Two manifolds of a sea-water pump are bolted face to face. At each of the three plungers, 83 bar has to cross that joint without leaking. Design the tube that does it, 900 a year.

From the joint plane:
- Rear manifold: 76 mm bore, 20.4 mm deep.
- Front manifold: 76 mm bore, 20 mm deep; its floor is a shoulder round a 62 mm chamber.
- Both mouths have a 1 mm lead-in.
- Spring carrier: a ring, 56 × 72 mm, in a 72 mm bore that runs on behind the rear bore's floor. It must be held with its face 20 mm from the joint, against 140 N of spring force.
- Plunger: 55 mm, running through the middle without touching.

Use O-rings of 3 mm cord, which we stock. The manifold faces must close fully before the tube is pinched. For a packing change it should pull out by hand.

The faces must meet first, so the tube is 40 mm long in a space of 40.4. Inside that play it still backs the spring carrier and rests on the front shoulder.

Two O-rings seal it, one 10 mm to each side of the joint. Their grooves are 4 mm wide with a 71.2 mm floor. In the 76 mm bore that leaves 2.4 mm for a 3 mm cord, a squeeze of 20%.

The outside is 75.94 mm: close enough that the rings can't creep into the gap, free enough to pull out by hand. The bore is 58 mm, 1.5 mm clear of the plunger all round.

The thinnest wall is under the grooves, 6.6 mm. With pressure inside and none outside, it sees 8.3 × 29 / 6.6 = 36 MPa, which is little for 316 stainless. I choose that for the sea water. It is turned, with 1 mm chamfers to start it in the bores.

CAD program (CadQuery, mm):

```python
"""Packing spacer."""

import cadquery as cq

PLAY = 0.06
GROOVE_W = 4
GROOVE_DEPTH = 2.4
INLET_L = 107
LAND_D = 57
PACKING_X = 37
FEMALE_H = 10
PACKING_H = 6
MALE_H = 7
SPRING_GAP = 3
CARRIER_H = 18
MALE_X = PACKING_X + FEMALE_H + 2 * PACKING_H
CARRIER_X = MALE_X + MALE_H + SPRING_GAP
SPACER_D = 76
SPACER_HALF = INLET_L - CARRIER_X - CARRIER_H


def groove(bore, z):
    """The groove for an O-ring that seals in this bore, as a body to cut away."""
    return (
        cq.Workplane("XY", origin=(0, 0, z - GROOVE_W / 2))
        .circle((bore + 1) / 2)
        .circle(bore / 2 - GROOVE_DEPTH)
        .extrude(GROOVE_W)
    )


d = SPACER_D
bore = LAND_D + 1
half = SPACER_HALF
play = PLAY

spacer = (
    cq.Workplane("XY")
    .circle((d - play) / 2)
    .extrude(half, both=True)
    .edges("%CIRCLE")
    .chamfer(1)
    .faces(">Z")
    .workplane()
    .hole(bore)
)
for s in (-1, 1):
    spacer = spacer.cut(groove(d, s * half / 2))

result = spacer
```
